Background: four sprung wheels stand on each side of a patrol robot's hull. This part closes that side and steadies the outer ends of the suspension's pins. Sizes in mm: y forward from the middle, z from the ground.

- Hull outline: top at 452, ends at y = ±625, bottom at 150 as far as y = ±520, rising to 180 at the ends.
- Axles at y = ±150 and ±450, z = 245. Each runs in a housing 76 across that swings 24° up and 7° down about a pivot 140 ahead of it.
- Pin ends: M10 at each pivot; M8 76 ahead of each axle at z = 425, pushing with 2.1 kN; M6 140 ahead at z = 365.
- Frame threads, M6: y = ±610 at z = 316, 358 and 400; y = 55 at z = 176, 246, 316 and 386.
- Lamps in 12 mm holes at y = -590, -35 and 590, z = 428.
- Tyres run 14 outside the frame's edge.
- It comes off with the hubs in place, each 90 square and 120 over its corners.
- 80 a year.

Taking the plate off with the hubs on decides its shape. A closed hole round each axle could catch on a hub's corners, so four slots run out through the lower edge, and the plate lifts away upward. Each slot is 96 mm wide, which leaves the housing about 4 mm at the tightest point of its swing, and ends in a round top at z = 350 that clears the full upward swing.

The plate is laser-cut from 3 mm 5052, which resists weather and fits easily in the 14 mm before the tyres. The hardest-pushed pin bears on it with 2,100 N / (8 x 3 mm) = 88 MPa at most, if clamping friction gives nothing.

Holes of 11, 9 and 7 mm give M10, M8 and M6 screws half a millimetre each way, since their mates sit in a welded frame. The long edges are drawn square, and chamfered by 0.3 mm after cutting, for hands and for the powder coat.

CAD program (build123d, mm):

```python
"""Side plate."""

import math
from build123d import *

WIDE = {5: 6, 6: 7, 8: 9, 10: 11}  # long patterns, whose mates are drilled from a template after welding: half a millimetre each way


def about(centre, points):
    return [(centre[0] + u, centre[1] + v) for u, v in points]


def both(points):
    return [(side * u, v) for side in (-1, 1) for u, v in points]


TYRE_D = 490
AXLE_Z = TYRE_D / 2
AXLE_PITCH = 300
AXLE_Y = [(k - 1.5) * AXLE_PITCH for k in range(4)]
HULL_Y = 625
HULL_TOP = 452
HULL_CHIN = 180
BELLY_Z, BELLY_Y, BELLY_T = 150, 520, 2
SIDE_T = 3
SIDE_SCREW_Y = 610
SIDE_SCREW_Z = (316, 358, 400)
RIB_Y, RIB_H = 40, 258  # a rib holds the middle of each side plate
RIB_Z, RIB_SCREWS = BELLY_Z + BELLY_T + RIB_H / 2, [(RIB_Y + 15, 70 * (k - 1.5)) for k in range(4)]
MARKER_Y = (-590, -35, 590)
MARKER_Z = 428
MARKER_HOLE = 12
ARM_L = 140
BUMP = 20
OVERSWING = 4
DAMPER_ARM = 64
DAMPER_L = 180
DAMPER_Y = ARM_L - DAMPER_ARM
LINK_Z = 120
PIVOT_THREAD, DAMPER_THREAD, LINK_THREAD = (10, 20), (8, 16), (6, 16)  # tapped ends: size, depth
HOUSING_D = 76


def right(x):
    """A plane that looks to the right; its coordinates are y, z."""
    return Plane.YZ.offset(x)


def pads(plane, points, size, height, r=0, mode=Mode.ADD):
    """Round (size: a diameter) or rectangular pads that rise from the plane."""
    with BuildSketch(plane) as sketch:
        with Locations(*points):
            if not isinstance(size, tuple):
                Circle(size / 2)
            elif 2 * r == min(size):
                SlotOverall(max(size), min(size), rotation=90 * (size[1] > size[0]))
            elif r:
                RectangleRounded(*size, r)
            else:
                Rectangle(*size)
    extrude(sketch.sketch, amount=height, dir=plane.z_dir, mode=mode)


def holes(plane, points, size, depth, r=0):
    """Holes or windows that go down from the plane."""
    pads(plane, points, size, -depth, r, Mode.SUBTRACT)


def outline(plane, corners, r=0):
    with BuildSketch(plane) as sketch:
        with BuildLine():
            FilletPolyline(corners, radius=r, close=True) if r else Polyline(corners, close=True)
        make_face()
    return sketch.sketch


PIVOTS = [(y + ARM_L, AXLE_Z) for y in AXLE_Y]
POSTS = [(y + DAMPER_Y, AXLE_Z + DAMPER_L) for y in AXLE_Y]
LINK_POSTS = [(y, z + LINK_Z) for y, z in PIVOTS]
SIDE_SCREWS = both([(SIDE_SCREW_Y, z) for z in SIDE_SCREW_Z]) + about((0, RIB_Z), RIB_SCREWS)

with BuildPart() as part:
    corners = [(-HULL_Y, HULL_CHIN), (-BELLY_Y, BELLY_Z), (BELLY_Y, BELLY_Z), (HULL_Y, HULL_CHIN), (HULL_Y, HULL_TOP), (-HULL_Y, HULL_TOP)]
    extrude(outline(right(0), corners, 2), amount=SIDE_T, dir=(1, 0, 0))
    ahead, up = ARM_L * (1 - math.cos(math.radians(BUMP + OVERSWING))), ARM_L * math.sin(math.radians(BUMP + OVERSWING))
    slot = HOUSING_D + 20
    holes(right(SIDE_T), [(y + ahead / 2, BELLY_Z) for y in AXLE_Y], (slot, 2 * (AXLE_Z - BELLY_Z + up) + slot), SIDE_T, slot / 2)
    for points, d in ((PIVOTS, PIVOT_THREAD[0]), (POSTS, DAMPER_THREAD[0]), (LINK_POSTS, LINK_THREAD[0]), (SIDE_SCREWS, 6)):
        holes(right(SIDE_T), points, WIDE[d], SIDE_T)
    holes(right(SIDE_T), [(y, MARKER_Z) for y in MARKER_Y], MARKER_HOLE, SIDE_T)

result = part.part
```
